Twenty times a year a field robot needs a short upright that carries its sensor head and console above the roof. It stands on a steel foot plate; measured from that plate's top, a flat mounting plate 76 mm wide is welded to its front from 85 mm upward, and a 6 mm gusset for the console to its back from 84 to 216 mm, while a folding antenna mast sweeps the space above 310 mm. The front plate's rear face and the gusset's edge are 40 mm apart, the head weighs about 14 kg, and jolts in rough rows bend the upright at its foot with 87 N m in any direction.

Jolts come from every side, so a round tube is the natural section: it is equally stiff all round, and both plates weld to it along a line.

The plates' spacing gives the outside diameter, 40 mm. With a 2 mm wall the section modulus is 2,160 mm³, and 87 N m gives 40 MPa at the foot. S235 bears that easily and welds well to foot, plate and gusset.

I saw it square at 245 mm. That carries it 29 mm past the gusset's top, so the weld can run out on full tube, and ends it 65 mm below the mast's sweep. The top stays open, which lets the coating drain; a bought plug closes it afterwards.

CAD program (FreeCAD, mm):

```python
"""Head post."""

import math
import FreeCAD as App
import Part
from FreeCAD import Vector

SILL_Y, SILL_Z = 686, 205
ARCH = [(32, 0), (250, 15), (8, 0), (1150, 20), (8, 0), (265, 55)]
PANEL_T = 2
TUBE_WALL = 2
POST_D, POST_TOP, FOOT_T = 40, 1040, 6


def sin(angle):
    return math.sin(math.radians(angle))


def cos(angle):
    return math.cos(math.radians(angle))


def arch_at(s, depth=0.0):
    """y, z and the heading from upright at s along the rear half of the arch, depth under its skin."""
    y, z, a = -SILL_Y, SILL_Z, 0.0
    for size, turn in ARCH + [(1e4, 0)]:
        run = min(s, math.radians(turn) * size if turn else size)
        if turn:
            b = a + math.degrees(run / size)
            y, z, a = y + size * (cos(a) - cos(b)), z + size * (sin(b) - sin(a)), b
        else:
            y, z = y + run * sin(a), z + run * cos(a)
        s -= run
        if s <= 0:
            break
    return y + depth * cos(a), z - depth * sin(a), a


ARCH_BREAKS = [sum(math.radians(turn) * size if turn else size for size, turn in ARCH[:k + 1]) for k in range(len(ARCH))]
ROOF_Z = arch_at(ARCH_BREAKS[-1])[1]
ROOF_TOP = ROOF_Z - PANEL_T
POST_Z = ROOF_TOP + FOOT_T
radii = (POST_D / 2 - TUBE_WALL, POST_D / 2)
length = POST_TOP - POST_Z

ring = Part.makeCylinder(radii[1], length).cut(Part.makeCylinder(radii[0], length))

result = ring
Part.show(result)
```
